This part carries the whole drive of a palm-sized solar toy. Millimetres from the middle axle's line, midway across the cover: x to the toy's left, head toward -y, z up.

1. Three 2.0 axles along x, at y = -20, 0, 20 and z = 0, are laid in from above. They are knurled beyond their seats; the hubs and gears pressed on there start at x = -14.7 and 11.1, and need 0.3 of end float each way.
2. Pressed gear pins along x, at (y, z), with the gears' thrust faces: 1.2 pin (-3.28, 7.10), x = -5.5; 1.5 pins (4.77, 7.95), x = -4.7; (9, 0), x = -10.8; (±10, 0), x = 13.0.
3. Motor: 6.0 across, x = -4.5 to 7.5, axis (-8.77, 1.98). Its two 0.6 leads run side by side to the tail at x = 6, z = 4.5, and must be held there.
4. A cover 21.6 wide closes at z = 0. It has 2.2 locating holes at (-10.4, -11.6) and (10.4, -26.6). Screws of 1.7 rise at (0, ±14.4).
5. Shield the outer gears from below: 14.6 across on the right, 12.8 on the left.
6. A pin at y = ±10 sees 18.7 N.
7. Stay within x = ±17.7 and z = -12.
8. 200,000 a year.

One piece must hold every shaft, so that one mould sets the gear centres. I mould it in ABS, parted in the plane of the axles, which leaves open half seats of 2.15 mm for axles laid in from above. The pin holes run sideways, so a slide on each side cores them. They are blind, and the pins stop on their floors.

The floor is 0.9 mm and the guards 1.0. Two posts carry the high pins and are cored from below to keep their walls thin. Two saddles take the motor, and the front one has a wall that stops the can's rim.

The 18.7 N on an outer pin would bend a plain floor. A rib 1.1 mm thick and 3.8 high crosses it beside each screw and ties the screw's boss to the left wall. I estimate 35 MPa, to be tested. Two 2.0 mm pegs locate the cover.

CAD program (CadQuery, mm):

```python
"""Base. The housing is the cover that closes on it; the shell lies over the housing, and the screws end in it."""

from math import asin, cos, degrees, radians, sin, tan
import cadquery as cq

WALL, RIB = 0.9, 1.0  # RIB: guards, saddles and other walls that end free
DRAFT, CORE_DRAFT = 1.0, 0.6
FLOAT = 0.2  # end float of a loose gear, each way
AXLE_FLOAT = 0.3  # and of an axle, for the scatter of its length and of the legs' bores
ROOM = 0.35  # round what turns
LEAD_IN = 0.3
PIN_TIGHT = 0.01
AXLE_PITCH = 20.0
AXLE_YS = (-AXLE_PITCH, 0, AXLE_PITCH)
SEAT_D = 2.15
SEAT_L = 2.0
KNURL_ROOM_D, KNURL_ROOM_L = 2.6, 0.8  # the two troughs, and so much of the middle seat's right end, stand clear of the knurls
PIN, FINE_PIN = (1.5, 1.2), (1.2, 1.0)  # the journal, and the knurled tip, which passes a gear's bore without touching it
PIN_TIP_L = 2.2
PIN_STEP_L = 0.25
LONG_PIN_L, SHORT_PIN_L, IDLER_PIN_L = 12.5, 7.5, 7.0
PIN_BOSS_R = 1.7
HUB_X = 14.7
MOTOR_D = 6.0
MOTOR_L = 12.0
MOTOR_PLAY = 0.1
LEAD_D = 0.6
LEAD_X = 6.0
LEAD_Z = 4.5
CLIP_Y = 3.5
CLIP_W = 3.4
CLIP_T = 1.1
CLIP_PINCH = 0.1
CLIP_MOUTH = 0.5
MOTOR_PINION, FIRST_WHEEL = (0.3, 10, 0.4, 0.9, 1.45), (0.3, 40, -0.4, 1.2, 1.25)
FIRST_PINION, SECOND_WHEEL = (0.3, 12, 0.3, 1.0, 1.45), (0.3, 42, -0.3, 1.2, 1.25)
COARSE_PINION, COARSE_WHEEL = (0.5, 8, 0.4, 0.9, 1.25), (0.5, 28, -0.4, 1.0, 1.25)
AXLE_WHEEL = (0.4, 30, 0, 1.0, 1.25)
IDLER_WHEEL = (0.4, 20, 0, 1.0, 1.25)
FINE_FACE = 1.1
THIRD_FACE = 1.5
TRAIN_FACE = 1.8
TRAIN_END_X = 15.6
FIRST_PINION_L = 1.8
SECOND_PINION_L = 4.5
THIRD_PINION_L = 4.6
FIRST_HUB, SECOND_HUB, THIRD_HUB, IDLER_HUB = (2.8, 0.3), (3.0, 2.7), (3.0, 0.4), (3.0, 0.6)  # diameter and length
BORE_MOUTH = 0.2
SECOND_WAY, FIRST_WAY, MOTOR_WAY = 118, 186, 223  # direction of each shaft from the one that it drives
HALF = 10.8
TAIL_Y, CHEEK_Y, JAW, MOUTH_Y = 24.8, -21.3, (6.3, -28.9), -27.0
TAIL_R, JAW_R, MOUTH_R, INSIDE_R = 1.5, 1.2, 5.0, 0.4
BASE_H, BELLY_R = 2.2, 0.7
POST_D = 3.8
PEG_POSTS = ((-10.4, -11.6), (10.4, -26.6))
PEG_D = 2.0
PEG_L = 3.0
SCREW_POSTS = ((0, -14.4), (0, 14.4))  # each screw clamps base and housing to a boss of the shell
SCREW_HOLE_D = 1.9
COUNTERBORE_D = 3.6
FLOOR_RIB_Z, FLOOR_RIB_XS = 2.5, (3.5, 1.0)  # the height and the ends of a floor rib's crest
PILASTER_Y, PILASTER_W, PILASTER_OUT = -15.8, 2.4, 0.6
CARRIER_X, REAR_SADDLE_X, SADDLE_H = -5.5, 4.4, 0.6
NEST_L, NEST_PLAY = 0.8, 0.5  # holds the second gear's hub in line until its pin lifts it clear
RIGHT_GUARD_X, WEB_X, RIGHT_GUARD_R, CHUTE_Y, CHUTE_END_Y = -17.2, -14.4, 8.9, 16.4, 15.3
LEFT_GUARD_X, LEFT_GUARD_R = 16.3, 7.8  # it runs on under the whole train
SHELF_FRONT_Y, SHELF_END_Y = -8.5, 1.4


def polar(r, angle, about=(0, 0)):
    return about[0] + r * cos(radians(angle)), about[1] + r * sin(radians(angle))


def centres(a, b):
    return a[0] * (a[1] + b[1]) / 2


def tip_r(gear):
    module, teeth, shift, addendum, _ = gear
    return module * (teeth / 2 + shift + addendum)


THIRD_AT = (centres(COARSE_PINION, COARSE_WHEEL), 0)
SECOND_AT = polar(centres(COARSE_PINION, COARSE_WHEEL), SECOND_WAY, THIRD_AT)
FIRST_AT = polar(centres(FIRST_PINION, SECOND_WHEEL), FIRST_WAY, SECOND_AT)
MOTOR_AT = polar(centres(MOTOR_PINION, FIRST_WHEEL), MOTOR_WAY, FIRST_AT)
IDLER_YS = (-centres(AXLE_WHEEL, IDLER_WHEEL), centres(AXLE_WHEEL, IDLER_WHEEL))
MOTOR_X = CARRIER_X + RIB
FIRST_X = CARRIER_X - FLOAT
SECOND_X = CARRIER_X + NEST_L - FLOAT
THIRD_X = -HALF - FLOAT
IDLER_X = TRAIN_END_X - TRAIN_FACE - IDLER_HUB[1]
FIRST_PIN_X = FIRST_X - FIRST_HUB[1] - FINE_FACE - FIRST_PINION_L - FLOAT
SECOND_PIN_X = SECOND_X - SECOND_HUB[1] - FINE_FACE - SECOND_PINION_L - FLOAT
THIRD_PIN_X = THIRD_X - THIRD_HUB[1] - THIRD_FACE - THIRD_PINION_L - FLOAT
IDLER_PIN_X = TRAIN_END_X + FLOAT
FIRST_HOLE = (FIRST_AT, FINE_PIN, FIRST_X + FLOAT, FIRST_PIN_X + SHORT_PIN_L)
SECOND_HOLE = (SECOND_AT, PIN, SECOND_X + FLOAT, SECOND_PIN_X + LONG_PIN_L)
THIRD_HOLE = (THIRD_AT, PIN, THIRD_X + FLOAT, THIRD_PIN_X + LONG_PIN_L)
IDLER_HOLES = tuple(((y, 0), PIN, IDLER_X - FLOAT, IDLER_PIN_X - IDLER_PIN_L) for y in IDLER_YS)
FLOOR_RIB_Y = SCREW_POSTS[1][1] + COUNTERBORE_D / 2 + WALL  # on the rim of the screw's boss
CLIP_YS = (CLIP_Y, FLOOR_RIB_Y)
CLIP_Z = LEAD_Z + LEAD_D + CLIP_MOUTH
FAR = 60  # reach of a cut that goes right through


def hull_plan(inset=0):
    """The outline that base and housing share: a notched nose, and a corner on the left for the front post."""
    post_y = PEG_POSTS[1][1]
    corner_x = JAW[0] + (HALF - JAW[0]) * (post_y - JAW[1]) / (CHEEK_Y - JAW[1])
    points = [(-HALF, TAIL_Y), (-HALF, CHEEK_Y), (-JAW[0], JAW[1]), (0, MOUTH_Y), JAW, (corner_x, post_y), (HALF, post_y), (HALF, TAIL_Y)]
    outline = cq.Wire.makePolygon([cq.Vector(x, y, 0) for x, y in points], close=True)
    if inset:
        outline = outline.offset2D(-inset, "intersection")[0]
    return (
        cq.Sketch()
        .face(outline)
        .vertices(">Y")
        .fillet(TAIL_R - inset)
        .reset()
        .vertices("<Y")
        .fillet(INSIDE_R if inset else JAW_R)
        .reset()
        .vertices(cq.selectors.NearestToPointSelector((0, MOUTH_Y, 0)))
        .fillet(MOUTH_R + inset)
        .reset()
    )


def side_plane():
    """Side profiles are drawn here, and extruded by 2 FAR to run right through."""
    return cq.Workplane("YZ", origin=(-FAR, 0, 0))


def drafted(profile, x0, x1, z, way):
    """A side profile's bar cut off from x0 to x1 at height z, with ends that close in upward (way 1) or downward (-1)."""
    lean = way * FAR * tan(radians(CORE_DRAFT))
    slab = (
        cq.Workplane("XZ", origin=(0, FAR, 0))
        .polyline([(x0 - lean, z - FAR), (x1 + lean, z - FAR), (x1 - lean, z + FAR), (x0 + lean, z + FAR)])
        .close()
        .extrude(2 * FAR)
    )
    return profile.intersect(slab)


def right_guard_profile(inset=0):
    """Round under the output gear, then a straight chute under the pinion that drives it."""
    r, slope = RIGHT_GUARD_R - inset, degrees(asin(RIGHT_GUARD_R / CHUTE_Y))
    lean = FAR * tan(radians(DRAFT))
    ends = (
        side_plane()
        .polyline([(-CHUTE_END_Y, 0), (lean - CHUTE_END_Y, -FAR), (CHUTE_END_Y - lean, -FAR), (CHUTE_END_Y, 0)])
        .close()
        .extrude(2 * FAR)
    )
    return (
        side_plane()
        .moveTo(-r, 0)
        .threePointArc((0, -r), polar(r, 270 + slope))
        .lineTo(r / sin(radians(slope)), 0)
        .close()
        .extrude(2 * FAR)
        .intersect(ends)
    )


def left_guard_profile(inset=0):
    r = LEFT_GUARD_R - inset
    return (
        side_plane()
        .moveTo(-AXLE_PITCH - r, 0)
        .threePointArc(polar(r, 225, (-AXLE_PITCH, 0)), (-AXLE_PITCH, -r))
        .lineTo(AXLE_PITCH, -r)
        .threePointArc(polar(r, 315, (AXLE_PITCH, 0)), (AXLE_PITCH + r, 0))
        .close()
        .extrude(2 * FAR)
    )


def tray_profile(inset=0):
    """Under the third wheel: it keeps grit off the teeth, and ties the right guard to the base. Its rear end is open"""
    front, rear, lean = SHELF_END_Y - RIB + inset, CHUTE_END_Y + 2 * inset, FAR * tan(radians(DRAFT))
    return (
        side_plane()
        .polyline([(front, 0), (front + lean, -FAR), (rear - lean, -FAR), (rear, 0)])
        .close()
        .extrude(2 * FAR)
        .intersect(side_plane().center(*THIRD_AT).circle(RIGHT_GUARD_R - inset).extrude(2 * FAR))
    )


def upright(y, z, r):
    """A side profile that rises from the floor, and is 2 r wide at height z."""
    floor = WALL / 2 - BASE_H
    foot = r + (z - floor) * tan(radians(DRAFT))
    return (y - foot, floor), (y + foot, floor), (y + r, z), (y - r, z)


NEST_R = (SECOND_HUB[0] + NEST_PLAY) / 2
PIN_POSTS = ((FIRST_HOLE, PIN_BOSS_R), (SECOND_HOLE, NEST_R + RIB))


def pin_post(hole, r):
    """One stands on each side of the middle axle, which is laid in between them"""
    (y, z), _, _, floor_x = hole
    foot0, foot1, top1, top0 = upright(y, z, r)
    profile = (
        side_plane()
        .moveTo(*foot0)
        .lineTo(*foot1)
        .lineTo(*top1)
        .threePointArc((y, z + r), top0)
        .close()
        .extrude(2 * FAR)
    )
    return drafted(profile, CARRIER_X, floor_x + RIB, z, 1)


def motor_cradle():
    """Two saddles with flared mouths. The front one has a wall that stops the can's rim, clear of the pinion's teeth; the front idler's boss stops its rear"""
    y, z = MOTOR_AT
    saddle = side_plane().polyline(upright(y, z + SADDLE_H, (MOTOR_D + MOTOR_PLAY) / 2 + RIB)).close().extrude(2 * FAR)
    cradle = drafted(saddle, CARRIER_X, MOTOR_X + RIB, z, 1).union(drafted(saddle, REAR_SADDLE_X, REAR_SADDLE_X + RIB, z, 1))
    for r, x0 in (((MOTOR_D + MOTOR_PLAY) / 2, MOTOR_X), (tip_r(MOTOR_PINION) + ROOM, CARRIER_X - WALL)):
        trough = (
            side_plane()
            .center(y, z + MOTOR_PLAY / 2)
            .moveTo(-r, 0)
            .threePointArc((0, -r), (r, 0))
            .lineTo(r + LEAD_IN, SADDLE_H)
            .lineTo(-r - LEAD_IN, SADDLE_H)
            .close()
            .extrude(2 * FAR)
        )
        cradle = cradle.cut(drafted(trough, x0, MOTOR_X + MOTOR_L, z - r, -1))
    return cradle


def clip_mouth(bottom):
    """A clip's slot from the height bottom up, with its lead-in, seen from the tail."""
    half = LEAD_D - CLIP_PINCH / 2
    flare = half + CLIP_MOUTH
    side = [(half, bottom), (half, CLIP_Z - CLIP_MOUTH), (flare, CLIP_Z), (flare, CLIP_Z + WALL)]
    return [(LEAD_X + x, z) for x, z in side] + [(LEAD_X - x, z) for x, z in side[::-1]]


def lead_clips():
    """Open upward: the two leads are pressed in side by side, over the axles, before the housing goes on"""
    return (
        cq.Workplane(origin=(0, 0, WALL - BASE_H))
        .pushPoints([(LEAD_X, y) for y in (*CLIP_YS, TAIL_Y - CLIP_T / 2)])
        .rect(CLIP_W, CLIP_T)
        .extrude(CLIP_Z + BASE_H - WALL, taper=CORE_DRAFT)
        .cut(cq.Workplane("XZ").polyline(clip_mouth(LEAD_Z - LEAD_D / 2)).close().extrude(-FAR))
    )


def floor_ribs():
    """One across the floor at each screw ties its boss to the left wall and axle seat, so that a loaded idler can't prise the base open"""
    seat_x, wall_x, floor = HALF - SEAT_L, HALF - RIB / 2, WALL - BASE_H
    crest = (
        cq.Workplane("XZ", origin=(0, FAR, 0))
        .polyline([(RIB - HALF, floor), (wall_x, floor), (wall_x, 0), (HALF - RIB - ROOM, 0), *[(x, FLOOR_RIB_Z) for x in FLOOR_RIB_XS]])
        .close()
        .extrude(2 * FAR)
    )
    tie = (
        cq.Workplane(origin=(seat_x, FLOOR_RIB_Y, 0))
        .rect(wall_x - seat_x, AXLE_PITCH - FLOOR_RIB_Y, centered=False)
        .extrude(floor)
    )
    return (
        cq.Workplane(origin=(0, FLOOR_RIB_Y, floor))
        .rect(2 * HALF, CLIP_T)
        .extrude(FLOOR_RIB_Z - floor, taper=CORE_DRAFT)
        .intersect(crest)
        .union(tie)
        .mirror("XZ", union=True)
    )


def base_hollows():
    """What is cored from below: a blind pocket in each pin post, and the screw holes"""
    bottom = cq.Workplane(origin=(0, 0, -BASE_H))
    hollows = (
        bottom.pushPoints(SCREW_POSTS)
        .circle(SCREW_HOLE_D / 2)
        .extrude(BASE_H)
        .union(cq.Workplane(origin=(0, 0, -BASE_H)).pushPoints(SCREW_POSTS).circle(COUNTERBORE_D / 2).extrude(BASE_H - WALL))
    )
    for ((y, z), _, _, floor_x), r in PIN_POSTS:
        pocket = (
            cq.Sketch()
            .rect(floor_x - CARRIER_X - RIB, 2 * (r - RIB + (z + BASE_H) * tan(radians(DRAFT))))
            .vertices()
            .fillet(INSIDE_R)
            .reset()
        )
        hollows = hollows.union(
            cq.Workplane(origin=((CARRIER_X + floor_x + RIB) / 2, y, -BASE_H))
            .placeSketch(pocket)
            .extrude(BASE_H + z - r, taper=DRAFT)
        )
    return hollows


def side_hole(at, mouth_x, way, steps):
    """A blind hole along X through steps of (r, depth), with a lead-in at its mouth."""
    r, end = steps[0][0], steps[-1][1]
    return (
        cq.Workplane(cq.Plane((mouth_x, *at), (0, 1, 0), (0, 0, -way)))
        .polyline([(0, -LEAD_IN), (r + BORE_MOUTH, -LEAD_IN), (r + BORE_MOUTH, 0), *steps, (0, end)])
        .close()
        .revolve(360, (0, 0, 0), (0, 1, 0))
    )


def pin_hole(at, pin, mouth_x, floor_x):
    """It grips the journal at its mouth and the knurled tip at its floor."""
    r, tip, depth = (pin[0] - PIN_TIGHT) / 2, (pin[1] - PIN_TIGHT) / 2, abs(floor_x - mouth_x)
    step = depth - PIN_TIP_L + PIN_STEP_L
    return side_hole(at, mouth_x, 1 if floor_x > mouth_x else -1, [(r, LEAD_IN), (r, step), (tip, step + PIN_STEP_L), (tip, depth)])


def base_side_holes():
    """The holes that open to the right, and those that open to the left."""
    nest = side_hole(SECOND_AT, CARRIER_X, 1, [(NEST_R, LEAD_IN), (NEST_R, NEST_L)])
    return [nest, *[pin_hole(*hole) for hole in (FIRST_HOLE, SECOND_HOLE, THIRD_HOLE, *IDLER_HOLES)]]


def base_outside():
    """The base below the axles, filled."""
    outside = (
        cq.Workplane()
        .placeSketch(hull_plan())
        .extrude(-BASE_H)
        .union(cq.Workplane().pushPoints(PEG_POSTS).circle(POST_D / 2).extrude(-BASE_H))
        .edges("<Z")
        .fillet(BELLY_R)
    )
    outside = outside.union(
        cq.Workplane(origin=(-HALF, PILASTER_Y, 0)).rect(2 * PILASTER_OUT, PILASTER_W).extrude(BELLY_R - BASE_H)
    )
    outside = outside.union(  # shelf out to the right guard
        cq.Workplane(origin=(WEB_X + WALL / 2, SHELF_FRONT_Y, 0))
        .rect(-WEB_X / 2, SHELF_END_Y - SHELF_FRONT_Y, centered=False)
        .extrude(-BASE_H)
    )
    r = KNURL_ROOM_D / 2 + RIB
    for y in (-AXLE_PITCH, AXLE_PITCH):  # troughs under the bare axle ends; the hubs run against them
        outside = outside.union(
            cq.Workplane("YZ", origin=(-HUB_X + AXLE_FLOAT, y, 0))
            .moveTo(-r, 0)
            .threePointArc((0, -r), (r, 0))
            .close()
            .extrude(HUB_X - HALF + WALL)
        )
    return (
        outside.union(drafted(right_guard_profile(), RIGHT_GUARD_X, WEB_X + RIB, 0, -1))
        .union(drafted(tray_profile(), WEB_X, RIB - HALF, 0, -1))
        .union(drafted(left_guard_profile(), HALF - RIB, LEFT_GUARD_X, 0, -1))
    )


def axle_seats():
    """The base locates the axles fore and aft."""
    return (
        cq.Workplane("YZ", origin=(-HUB_X, 0, 0))
        .pushPoints([(y, 0) for y in AXLE_YS])
        .circle(SEAT_D / 2)
        .extrude(2 * HUB_X)
    )


left_trough = drafted(left_guard_profile(RIB), HALF, LEFT_GUARD_X + WALL, 0, -1).cut(
    cq.Workplane(
        obj=cq.Solid.makeCone(
            POST_D / 2,
            POST_D / 2 + LEFT_GUARD_R * tan(radians(DRAFT)),
            LEFT_GUARD_R,
            cq.Vector(*PEG_POSTS[1], 0),
            cq.Vector(0, 0, -1),
        )
    )
)

inside = (
    cq.Workplane()
    .placeSketch(hull_plan(RIB))
    .extrude(WALL - BASE_H)
    .cut(cq.Workplane().pushPoints(PEG_POSTS).circle(POST_D / 2).extrude(-BASE_H))
    .cut(cq.Workplane().pushPoints(SCREW_POSTS).circle(COUNTERBORE_D / 2 + WALL).extrude(-BASE_H))
    .cut(
        cq.Workplane()
        .pushPoints([(x * (HALF - SEAT_L / 2), y) for x in (-1, 1) for y in AXLE_YS])
        .rect(SEAT_L, SEAT_D + 2 * WALL)
        .extrude(-BASE_H)
    )
    .union(
        cq.Workplane(origin=(WEB_X + RIB, SHELF_FRONT_Y + RIB, 0))
        .rect(-WEB_X - RIB - HALF, -SHELF_FRONT_Y - 2 * RIB - SEAT_D / 2, centered=False)
        .extrude(WALL - BASE_H)
    )
)

base = (
    base_outside()
    .cut(inside)
    .cut(drafted(right_guard_profile(RIB), RIGHT_GUARD_X - WALL, WEB_X, 0, -1))
    .cut(drafted(tray_profile(RIB), WEB_X + RIB, -HALF, 0, -1))
    .cut(left_trough)
)
base = base.cut(  # the third gear lies in this notch until its pin lifts it
    cq.Workplane("YZ", origin=(WEB_X - WALL / 2, *THIRD_AT)).circle(tip_r(COARSE_PINION) + ROOM).extrude(2 * WALL)
)
for y, seat_x in zip(AXLE_YS, (-HALF, WEB_X + KNURL_ROOM_L, -HALF)):
    base = base.cut(cq.Workplane("YZ", origin=(-HUB_X, y, 0)).circle(KNURL_ROOM_D / 2).extrude(HUB_X + seat_x))

for (y, z), _, mouth_x, floor_x in (THIRD_HOLE, *IDLER_HOLES):  # bosses for the outer gears' pins
    way, end_x = (1, floor_x + WALL) if mouth_x < 0 else (-1, MOTOR_X + MOTOR_L + FLOAT)
    foot_h = BASE_H - WALL / 2
    base = base.union(cq.Workplane("YZ", origin=(mouth_x, y, z)).circle(PIN_BOSS_R).extrude(end_x - mouth_x))
    base = base.union(
        cq.Workplane("YZ", origin=(-way * HALF, y, z - foot_h / 2)).rect(2 * PIN_BOSS_R, foot_h).extrude(end_x + way * HALF)
    )
for post in PIN_POSTS:
    base = base.union(pin_post(*post))
base = base.union(motor_cradle()).union(floor_ribs()).union(lead_clips())

base = base.cut(base_hollows()).cut(axle_seats())
for hole in base_side_holes():
    base = base.cut(hole)

for x, y in PEG_POSTS:
    base = base.union(cq.Workplane(origin=(x, y, 0)).circle(PEG_D / 2).extrude(PEG_L).faces(">Z").edges().chamfer(LEAD_IN))

result = base
```
